Two microswitches in a valve's removable cover report its end positions. Design the piece that clamps a switch there and holds its leads: 2 per valve, 1,000 a year.

Datum: midway between the switch's two screws, on its rear face. x points to the plug, y to the solder lugs.

- **Screws:** M2, at x = ±3.25, ending 2.2 mm behind the switch. They are loosened from outside to slide it 1 mm either way; nobody can reach behind.
- **Lugs:** 1.6 mm wide, at x = 5.08, 0 and −5.08, with 0.8 mm eyes at y = 3.6. The first two are soldered after clamping; the third stays bare.
- **Leads:** a PTFE pair, cable-tied at x = 9.5, y = 3.6, must move with the switch.
- **Room:** x −9.9 to 14, y −8.5 to 7.4, 3.7 mm deep including the tie.

The second switch is a mirror-image arrangement; one part should serve both. Expect dry air, 80 °C at most, hand-tightened screws and an occasional tug on the leads.

Nobody can hold a nut behind the switch, so both M2 threads sit in one plate, where neither can turn. It is laser-cut from 1.5 mm 304 sheet, then drilled and tapped. That gives 1.5/0.4 = 3.75 turns of thread and leaves 3.7 − 1.5 = 2.2 mm behind it for the tie. Stainless needs no plating, which would tighten such small threads.

The plate's edge stops at y = 2.5, 0.7 mm short of the eyes, so the iron can reach them. A tab in line with the eyes starts at x = 6, just past the nearest lug. Its neck is 2.5 mm wide and its head 5 mm, so the tie can't slip off the end. Because the tab slides with the switch, setting doesn't work the solder joints.

The part is flat and tapped right through, so turning it over suits the mirrored switch. Outline corners have 0.5 mm radii, and tumbling takes off the burr where the leads lie. Passivating follows.

CAD program (build123d, mm):

```python
"""Nut plate. The switch's leads are tied to its hammer-headed tab, so that setting the switch doesn't work the solder joints.

Here x and y both run opposite to the brief's: the tab lies toward -x, and the lugs' eyes toward -y."""

from build123d import *

SWITCH_PITCH = 6.5
SWITCH_HOLES = (-SWITCH_PITCH / 2, SWITCH_PITCH / 2)
EYE_AT = -3.6
NUT_PLATE = (11, 5, 1.5)
TAB_AT, TAB_L, TAB_W, TAB_HEAD, TAB_R = -9.5, 7, 2.5, (2, 5), 0.5  # the nut plate's tie tab, in line with the lugs' eyes


def nut_plate_outline():
    with BuildSketch() as s:
        Rectangle(*NUT_PLATE[:2])
        Rectangle(TAB_HEAD[0] - TAB_AT - TAB_L / 2, NUT_PLATE[1], align=(Align.MAX, Align.CENTER))
        with Locations((TAB_AT - TAB_L / 2, EYE_AT)):
            Rectangle(TAB_L, TAB_W, align=(Align.MIN, Align.CENTER))
            Rectangle(*TAB_HEAD, align=(Align.MIN, Align.CENTER))
        fillet(s.vertices(), TAB_R)
    return s.sketch


with BuildPart() as p:
    extrude(nut_plate_outline(), NUT_PLATE[2])
    with Locations(*[(u, 0) for u in SWITCH_HOLES]):
        Hole(2 / 2)

result = p.part
```
